Belt dust must not reach the wafer that travels above a shuttle's belt. Design the belt's cover. Coordinates are x right and y rear of the drive motor's axis; heights are from the top of the plate that carries the belt drive.

- The belt runs to an idler at x = 304. The outer faces of its two strands are at y = −5.5 and 5.5. The idler's bracket is 11.5 mm high.
- The plate ends at y = −25 and x = 326.
- Posts 12 mm high, with M2.5 threads, stand at (19.5, 11) and (316, −15).
- The motor is 36 mm in diameter from height 10 upward. A box round it has its wall at x = 23 to 24, with an opening from y = −11 to 14.5, 14 mm high.
- The carriage's front edge runs along y = 12.5 at height 9 to 13, from x = 38 on. Its belt clamp reaches forward to y = −1.5, up to height 9.
- The wafer passes at height 16, behind y = 0.5 and right of x = 101, and needs 2 mm of air.

Nobody leans on it. Quantity: 100 a year.

The cover has to fit between an 11.5 mm bracket and a wafer at 16 mm, and stay open at the rear for the moving clamp. I fold it from 1 mm 5052-H32: a roof, a front wall and a right end wall.

The roof lies on the posts at 12 to 13 mm. That is 0.5 mm over the bracket, 3 mm over the clamp and 3 mm under the wafer. Its rear edge is at y = 9, which covers both strands and stays 3.5 mm from the carriage. The walls end 0.5 mm above the plate, so the posts alone set the height.

The left post stands inside the motor's box. A flat tongue of the roof passes through the box's opening to reach it, and its end is cut at a slant to clear the motor by 1 mm.

The sheet is laser-cut and bent with 1 mm inside radii. The walls stop short of the front corner, so the two bends do not run into each other.

CAD program (CadQuery, mm):

```python
"""Belt cover. The drive motor's axis is at x = -176, y = -74; z = 0 is the top of the plate."""

import cadquery as cq

CLEAR = {2: 2.4, 2.5: 2.9, 3: 3.4, 4: 4.5}
SHEET, BEND_R, SEAM = 1, 1, 0.5
FOLD = SHEET + BEND_R
DECK_LEFT = -200
DECK_FRONT = -99
BOX_X = (DECK_LEFT, -152)
GUARD_X, GUARD_REAR, GUARD_H, GUARD_POSTS = (BOX_X[1] + 0.5, 147), -65, 12, [(-156.5, -63), (140, -89)]
GUARD_TONGUE = [(-156.5, -80), (GUARD_X[0], -80), (GUARD_X[0], -60), (-159.5, -60), (-159.5, -64.5),
                (-156.5, -70)]  # on a post beside the motor


def strip(plane, outer, end):
    """The section of a folded sheet, from the outside of its flange to the end of its top."""
    side = 1 if end > outer else -1
    top = GUARD_H + SHEET
    return (
        plane.moveTo(outer, SEAM)
        .lineTo(outer, top - FOLD)
        .tangentArcPoint((outer + side * FOLD, top), relative=False)
        .lineTo(end, top)
        .lineTo(end, GUARD_H)
        .lineTo(outer + side * FOLD, GUARD_H)
        .tangentArcPoint((outer + side * SHEET, top - FOLD), relative=False)
        .lineTo(outer + side * SHEET, SEAM)
        .close()
    )


x0, x1 = GUARD_X
front = strip(cq.Workplane("YZ", origin=(x0, 0, 0)), DECK_FRONT, GUARD_REAR).extrude(x1 - FOLD - x0)
side = strip(cq.Workplane("XZ", origin=(0, GUARD_REAR, 0)), x1, x0).extrude(GUARD_REAR - DECK_FRONT - FOLD)
tongue = cq.Workplane("XY", origin=(0, 0, GUARD_H)).polyline(GUARD_TONGUE).close().extrude(SHEET)
posts = cq.Workplane("XY").pushPoints(GUARD_POSTS).circle(CLEAR[2.5] / 2).extrude(GUARD_H + 2 * SHEET)

result = front.union(side).union(tongue).cut(posts)
```
